The robot's battery needs a seat on the hull floor. It is a soft-cased block, 84 mm along the hull, 180 mm across it and 70 mm high, and weighs 1.7 kg.

Take the battery's centre on the floor as datum. Two M4 studs, 12 mm long from under the floor, stand 102 mm to the left and right. A 40 mm wide strap goes over the battery, with feet on the same studs; its legs stop the battery sideways, and your part must stop it fore and aft. Reckon with jolts of 3 g, about 50 N.

A cross bar's surface lies 48 mm ahead of the datum, and the hull's walls are 133 mm to each side. Dry inside, with some condensation. 200 a year.

The strap holds the battery down and sideways, so fore and aft is all that is left. A channel does that: a flat floor with an upright lip along each long side.

I laser-cut it from 1.5 mm 5052-H32, which folds without cracking and needs no coating in a dry hull. Inside it is 85 mm wide, half a millimetre loose on each side of the battery. Outside it is 88 mm, which leaves 4 mm to the cross bar. The lips are 16 mm high. They bear along the battery's full 180 mm, so 50 N presses the soft case only lightly.

The channel is 222 mm long and so runs past the battery at both ends. There a 5 mm hole drops over each M4 stud, and the strap's foot and nut clamp the tray as well. It needs no fastening of its own.

The model, in CadQuery:

```python
"""Battery tray."""

import cadquery as cq

BEND_R = 2
BELLY_T = 1.5
BATTERY_SIZE = (84, 180, 70)
STUD_Y = 102

half, lip = BATTERY_SIZE[0] / 2 + 0.5 + BELLY_T, 16
length = 2 * (STUD_Y + 9)

inside = (
    cq.Workplane("XY", origin=(0, 0, BELLY_T))
    .box(2 * (half - BELLY_T), length, lip, centered=(True, True, False))
    .edges("|Y and <Z")
    .fillet(BEND_R)
)

result = (
    cq.Workplane("XY")
    .box(2 * half, length, lip, centered=(True, True, False))
    .edges("|Y and <Z")
    .fillet(BEND_R + BELLY_T)
    .cut(inside)
    .copyWorkplane(cq.Workplane("XY", origin=(0, 0, lip)))
    .pushPoints([(0, -STUD_Y), (0, STUD_Y)])
    .hole(5)
)
```
